- Carries torque from the steel plates of a wet clutch to a chain sprocket: 1,000 N·m at most, at up to 5,000 rpm.
- Datum: the sprocket's shoulder, 83.2 mm across. Behind it is an 82 mm seat, 2.6 mm long, for a permanent joint. The sprocket is case-hardened 16MnCr5.
- Nine steel plates, 1.4 mm thick, slide between 14.6 and 41.5 mm behind the datum. They are 141.2 mm across, with 30 round notches of 4.9 mm radius centred on a radius of 72.5 mm.
- The housing leaves a 150 mm bore around it.
- Oil flung out by the plates must escape.
- Oil at -40 to 120 °C.
- 150,000 needed a year.

Thirty inner teeth could be broached in a thick ring, but only 4.4 mm of radius lies between the plates and the housing. I draw a cup from 2.5 mm sheet and form the teeth in its wall as round flutes. They reach in to a radius of 68 mm, leave 0.4 mm of play in the notches and keep one thickness throughout. The outside is 147 mm.

Each plate passes on 111 N·m, which is 54 N a tooth, or 15 MPa on its edge. S355MC, the cold-forming grade, carries that unhardened, and it draws and welds well.

The floor has an 82.1 mm hole for the sprocket's seat and is laser welded there. The seat must be masked while the sprocket is carburised, as a weld into the hard case would crack. Through the full sheet, 1,000 N·m gives 38 MPa of shear. The floor corner has a 5 mm inner radius for drawing, and the cup is 44 mm deep, past the last plate.

Ten 2.5 mm holes between the flutes, at staggered depths, let the oil out. Ten 10 mm holes pierce the floor.

CAD program (CadQuery, mm):

```python
"""Clutch drum. The sprocket's shoulder, the datum, is at z = DRUM_Y, and z runs rearward, to the open end."""

import cadquery as cq

DRUM_Y, DRUM_END, DRUM_T, DRUM_R, DRUM_HOLE, DRUM_HOLE_R = 62, 106, 2.5, 71, 10, 56
DRUM_TEETH = 30
FLUTE_AT = 72.5
FLUTE_R = 4.5
WELD_D = 82
WELD_GAP = 0.1
OIL_HOLE = 2.5
DRUM_OIL = [(6 + 36 * k, 79 + 5 * (k % 5)) for k in range(10)]


def drum_cup(inset, end):
    """The drum's outside, or with its thickness as inset, its inside; the flutes are the teeth for the steel plates."""
    cup = (
        cq.Workplane("XY", origin=(0, 0, DRUM_Y + inset))
        .circle(DRUM_R + DRUM_T - inset)
        .extrude(end - DRUM_Y - inset)
        .faces("<Z")
        .edges()
        .fillet(3 * DRUM_T - inset)
    )
    flute_d = 2 * (FLUTE_R - DRUM_T + inset)
    flutes = (
        cq.Workplane("XY")
        .polarArray(FLUTE_AT + 2, 0, 360, DRUM_TEETH)
        .slot2D(4 + flute_d, flute_d)
        .extrude(end)
    )
    return cup.cut(flutes)


drum = drum_cup(0, DRUM_END).cut(drum_cup(DRUM_T, DRUM_END + 1))
drum = drum.cut(cq.Workplane("XY").circle((WELD_D + WELD_GAP) / 2).extrude(DRUM_END))
drum = drum.cut(
    cq.Workplane("XY")
    .polarArray(DRUM_HOLE_R, 0, 360, 10)
    .circle(DRUM_HOLE / 2)
    .extrude(DRUM_END)
)
for a, y in DRUM_OIL:
    drum = drum.cut(
        cq.Workplane("YZ", origin=(DRUM_R - 2 * DRUM_T, 0, y))
        .circle(OIL_HOLE / 2)
        .extrude(4 * DRUM_T)
        .rotate((0, 0, 0), (0, 0, 1), a)
    )

result = drum
```
